This bracket hangs the pan servo of a small stern camera from an upright wall in the dry hull of an underwater vehicle, 40 times a year. From the point where the pan and tilt axes cross, the wall stands 33 mm forward and has two M3 threads, 21 mm up and 14 mm to each side, with Ø20 lead holes centred 59 mm up on the centreline and 31 mm up, 33 mm to starboard. The servo's horn faces down 30.5 mm above that point, its 22.8 × 12.2 body reaches from 16.7 mm forward to 6.1 mm aft of the pan axis, its ears offer a face 45.5 mm up with M2 holes 19.2 mm forward and 8.6 mm aft, and it swings a 0.1 kg head whose upper part sweeps a 25.2 mm radius, stalling at 0.18 N m. The web of the hull's end ring stands 8 mm aft of the pan axis, with a Ø86 window centred 9 mm up on the centreline.

An L of 1.5 mm 5052 aluminium, laser-cut and bent once, joins the wall to the servo's ears. The load is tiny: 0.1 kg hung 33 mm from the wall is 0.03 N m, and the servo's stall torque of 0.18 N m puts about 6 N on each of the wall's screws, 28 mm apart.

The level leg lies on top of the ears, from 45.5 to 47 mm up, so it stays 2 mm below the upper lead hole. It runs 45 mm aft from the wall, just past the rear ear screw. Its last 4 mm stand in the end ring's window, whose edge the corners clear by only 0.5 mm; a bend 1° too open lifts them 0.8 mm and they touch, so the bend is checked with a square before the ring goes on. Its window of 23.3 × 12.7 mm lets the servo's body pass up through it.

The upright leg reaches 32 mm down the wall, 6 mm beyond the centres of its two 3.4 mm screw holes. At 38 mm wide the bracket stays 4 mm clear of the side lead hole. The upright's inner face is 31.5 mm from the pan axis, so the swinging head passes in front of the screw heads.

The part in OpenSCAD (millimetres):

```openscad
// Rear base. The origin is where the pan and tilt axes cross; x points aft and z down. DOWN, REAR_HEAD's frame and BASE_SCREWS are in the hull's axes, whose z points up.

$fn = 96;
eps = 0.01;

RING_X0 = 434;
SHEET = 1.5;
BEND_R = 1.5;
SERVO_X0 = -16.7;
SERVO_X1 = 6.1;
SERVO_W = 12.2;
SERVO_H = 30.9;
EAR_Z = -15;
EAR_X = [-19.2, 8.6];
REAR_HEAD_X = 467; // the pan axis, as far aft as the end ring's web lets the servo stand
REAR_HEAD_Z = -25;
FLOOR = 29;
BACK = REAR_HEAD_X - RING_X0;
BASE_W = 38;
BASE_SCREWS = [[-14, -4], [14, -4]];

SERVO_Z = -FLOOR - SHEET;
BASE_FLOOR = SERVO_Z + EAR_Z - SHEET;
BASE_TIP = REAR_HEAD_Z - BASE_SCREWS[1][1] + 6;

function arc(centre, r, from, to, steps = $fn / 4) =
    [for (i = [0:steps]) let (a = from + (to - from) * i / steps) centre + r * [cos(a), sin(a)]];

// Section of a bent L by its outside: the leg at a0 reaches to tip.
module angle(a0, a1, floor, tip) {
    bend = [a0 + SHEET + BEND_R, floor + SHEET + BEND_R];
    polygon(concat(
        [[a0, tip]],
        arc(bend, BEND_R + SHEET, 180, 270),
        [[a1, floor], [a1, floor + SHEET]],
        arc(bend, BEND_R, 270, 180),
        [[a0 + SHEET, tip]]
    ));
}

module servo_cut() {
    translate([SERVO_X0 - 0.25, -SERVO_W / 2 - 0.25, SERVO_Z - SERVO_H])
        cube([SERVO_X1 - SERVO_X0 + 0.5, SERVO_W + 0.5, SERVO_H]);
}

module ear_holes() {
    for (x = EAR_X)
        translate([x, 0, BASE_FLOOR - eps])
            cylinder(d = 2.2, h = SHEET + 2 * eps);
}

module screw_holes() {
    for (s = BASE_SCREWS)
        translate([-BACK - eps, s[0], REAR_HEAD_Z - s[1]])
            rotate([0, 90, 0])
                cylinder(d = 3.4, h = SHEET + 2 * eps);
}

difference() {
    rotate([90, 0, 0])
        linear_extrude(BASE_W, center = true)
            angle(-BACK, 12, BASE_FLOOR, BASE_TIP);
    servo_cut();
    ear_holes();
    screw_holes();
}
```
